- Holds a stepper motor low in a frame; a toothed belt runs from it straight up to a lead screw.
- Datum: the motor's axis at its mounting face; y along its shaft, z up.
- Motor: 42 square, 0.29 kg, pilot 22, four M3 threads on 31 x 31. Its body lies at negative y.
- Belt: middle at y 19, on a pulley 27 across its flanges. The upper pulley is fixed 453 above and the belt is endless, so this end must take up the slack.
- Rail: top at z -29, beginning at y 24, with a slot for M5 nuts along x at y 39.
- Upward pull on the shaft up to 75 N.
- Water and paint may drip on it.
- Make 20 a year.

Since the upper pulley is fixed, the motor has to move. Its pilot hole and four screw holes are upright slots with 3 mm of travel, cut by the same laser as the outline.

The piece is one angle, 48 wide. An upright leg takes the motor. The foot runs back under belt and pulley to the rail's slot, where two M5 screws stand 30 apart, behind the pulley and open to a key from above.

The belt pulls up 20 mm in front of those screws: 75 x 20 = 1500 N mm. Between the two holes and beside them 37 mm of 2 mm sheet is left, so the stress is 61 MPa, under a third of the yield of 304.

Stainless is nearly three times as stiff as aluminium of that thickness, and it needs no coat against drips. One bend finishes it.

CAD program (CadQuery, mm):

```python
"""Feed motor bracket. Its origin lies 29 under the motor's axis, level with the rail's top."""

import cadquery as cq

CELL = 30
STATION_D = 600
PLATE_T = 12
DECK = PLATE_T + CELL  # top of floor rails and panels
NEMA17 = 42
NEMA17_HOLES = 31
PILOT = 22
MOTOR_PLATE_W = 48
SCREW_Z = 524
FEED_CENTRES = 453
FEED_MOTOR_Y = 486
FEED_BRACKET_T = 2
CLEAR = {1.6: 1.8, 2.5: 2.9, 3: 3.4, 4: 4.5, 5: 5.5, 6: 6.6, 8: 9}
SIDES = (-1, 1)

FEED_MOTOR_Z = SCREW_Z - FEED_CENTRES
FEED_FOOT = [(side * 15, STATION_D - 2.5 * CELL - FEED_MOTOR_Y) for side in SIDES]

rise, t = FEED_MOTOR_Z - DECK, FEED_BRACKET_T
height = rise + NEMA17 / 2 + 1
depth = FEED_FOOT[0][1] + 10

bracket = (
    cq.Workplane("YZ")
    .polyline([(0, 0), (depth, 0), (depth, t), (t, t), (t, height), (0, height)])
    .close()
    .extrude(MOTOR_PLATE_W / 2, both=True)
    .edges(cq.selectors.NearestToPointSelector((0, 0, 0)))
    .fillet(2 * t)
    .edges(cq.selectors.NearestToPointSelector((0, t, t)))
    .fillet(t)
)

bracket = (
    bracket.copyWorkplane(cq.Workplane("XY", origin=(0, 0, t)))
    .pushPoints(FEED_FOOT)
    .hole(CLEAR[5], t)
)

# slotted, to tension the belt
bracket = (
    bracket.copyWorkplane(cq.Workplane("XZ", origin=(0, 0, rise)))
    .slot2D(PILOT + 3.4, PILOT + 0.4, 90)
    .rarray(NEMA17_HOLES, NEMA17_HOLES, 2, 2)
    .slot2D(CLEAR[3] + 3, CLEAR[3], 90)
    .cutBlind(-t)
)

result = bracket
```
